A rail cart has a bumper across its front on two sprung guide rods. Design one rod. Distances run forwards from the back of its rear guide.

Two plastic guide blocks, bored to suit the rod, lie at 0 to 20 and 160 to 180. The bumper bar's back stands at 556 at rest and is pushed in by 175. A coil spring of 18 inside diameter fills the space from 180 to the bar and presses with 25 to 70 N; it is long and must not buckle. An M8 screw fixes the bar. At the rear, a 30 mm washer under another M8 screw rests against the rear block and holds the bumper back.

Each rod carries half of a 2 kg bumper. It is wet with spray and must never stick, because the cart's safe stop depends on it. 300 a year.

The spring settles the diameter. A 16 mm rod leaves 1 all round inside the coils, close enough to keep a 376 long spring straight. It is stiff as well: 10 N at 376 ahead of the front block gives 9 MPa and bends it by about 0.4.

The material is bright stainless 304. Rust or a chipped coat would make the rod stick in its guides, and this bar needs no coat at all.

The rod is 556 long, from the back of the rear block to the bar, so the end washer touches the block just as the bumper stands fully out. Both ends are faced and tapped M8, 17 deep, which leaves 4 of wall round the thread. A 1 mm chamfer at each end leads it into the blocks. There are no shoulders, so it slides in from the front.

The part in build123d (millimetres):

```python
"""Bumper rod, along z with its front end up.

The origin is the rod's middle, 278 ahead of the rear guide's back. BUMPER_Y and RUNNER_Y are places along the cart, where that back lies at 515.
"""

from build123d import *

Z = Vector(0, 0, 1)
SIDES = (-1, 1)
END_TAP = 17
HULL_X = 200
NOSE_Y = 696
BUMPER_STROKE = 175
BUMPER_Y = NOSE_Y + HULL_X + BUMPER_STROKE
RUNNER_L = 20
RUNNER_Y = (525, 685)
PUSH_D = 16
PUSH_L = BUMPER_Y - RUNNER_Y[0] + RUNNER_L / 2


def at(origin, z=Z, x=None):
    """A place, by its origin and the ways in which the piece's z and x point."""
    return Location(Plane(origin, x_dir=x, z_dir=z))


with BuildPart() as rod:
    Cylinder(PUSH_D / 2, PUSH_L)
    chamfer(rod.edges().filter_by(GeomType.CIRCLE), 1)
    with Locations(*[at((0, 0, s * PUSH_L / 2), Z * s) for s in SIDES]):
        Hole(8 / 2, END_TAP)

result = rod.part
```
